At a palletizing robot's wrist, a hose and cable bundle has to loop forward over the joint and down to the gripper without touching the motor. This part holds the loop. The datum is the midpoint between two M6 threads in a level pad; x is forward, y left, z up.

- Threads at y = ±16, 14 deep
- A motor stands behind, from x = −24 backward, 210 tall
- Hose clip, M6 with a nut, on a face that looks left: x 58, y 50, z 275
- Hose clip, M6 with a nut, on a face that looks right: x 78, y −50, z 155
- The bundle tugs at both clips whenever the wrist turns or stops
- Dusty hall, some oil
- 800 needed each year

The two clips face opposite ways, 100 mm apart, and stand well above the pad. One sheet does this if it is folded: a foot, an upright web, and two cheeks bent forward that carry the clips on their outer faces.

I take 5 mm S355, laser cut and bent with an 8 mm inside radius, then zinc plated. The cheeks make the upper part a channel, which resists the bundle's tugging far better than a flat strip. Below them the web narrows to 68 mm.

The foot is bent backward under the screws and ends at x = −14, which leaves 10 mm to the motor. Its two holes are drilled after bending, so bending errors don't shift the bracket. The screw heads stay 5 mm clear of the bend. The cheeks' front corners have a 16 mm radius, so the loop can't catch on a sharp one.

The part in CadQuery (millimetres):

```python
"""Hose bracket. The origin is the wrist's pivot: the brief's datum lies at (342, 0, -85), and the axes point the same way."""

import cadquery as cq

CLEAR = {3: 3.4, 4: 4.5, 5: 5.5, 6: 6.6, 8: 9, 10: 11, 12: 13.5, 16: 17.5, 20: 22, 24: 28}

SIDES = ((1, "left"), (-1, "right"))
POT_TOP = -85
BRACKET_FOOT_X = 342
BRACKET_SCREWS = [(BRACKET_FOOT_X, 16), (BRACKET_FOOT_X, -16)]
BRACKET_SHEET = 5
BRACKET_X, BRACKET_TOE, BRACKET_STEM, BRACKET_BEND = 360, 328, 68, 8  # the web's back, the foot's end, the stem's width, the bends' radius
BRACKET_HEAD, BRACKET_WIDTH, BRACKET_FRONT, BRACKET_CORNER = (36, 210), 100, 452, 16
BRACKET_CLIPS = {"left": (400, 190), "right": (420, 70)}

t, r, x, half = BRACKET_SHEET, BRACKET_BEND, BRACKET_X, BRACKET_WIDTH / 2
z0, z1 = BRACKET_HEAD

inside = (
    cq.Workplane("XY", origin=(x + t, 0, z0))
    .box(BRACKET_FRONT - x, BRACKET_WIDTH - 2 * t, z1 - z0, centered=(False, True, False))
    .edges("|Z and <X")
    .fillet(r)
)
head = (
    cq.Workplane("XY", origin=(x, 0, z0))
    .box(BRACKET_FRONT - x, BRACKET_WIDTH, z1 - z0, centered=(False, True, False))
    .edges("|Z and <X")
    .fillet(t + r)
    .cut(inside)
    .edges("|Y and >X")
    .fillet(BRACKET_CORNER)
)

stem = (
    cq.Workplane("XZ")
    .polyline([(BRACKET_TOE, POT_TOP), (x + t, POT_TOP), (x + t, z0), (x, z0), (x, POT_TOP + t), (BRACKET_TOE, POT_TOP + t)])
    .close()
    .extrude(BRACKET_STEM / 2, both=True)
    .edges("|Y and >X and <Z")
    .fillet(t + r)
    .edges(cq.selectors.NearestToPointSelector((x, 0, POT_TOP + t)))
    .fillet(r)
)

bracket = head.union(stem)

foot_holes = cq.Workplane("XY", origin=(0, 0, POT_TOP)).pushPoints(BRACKET_SCREWS).circle(CLEAR[6] / 2).extrude(t)
bracket = bracket.cut(foot_holes)

for side, name in SIDES:
    clip_hole = (
        cq.Workplane("XZ", origin=(0, side * half, 0))
        .pushPoints([BRACKET_CLIPS[name]])
        .circle(CLEAR[6] / 2)
        .extrude(side * t)
    )
    bracket = bracket.cut(clip_hole)

result = bracket
```
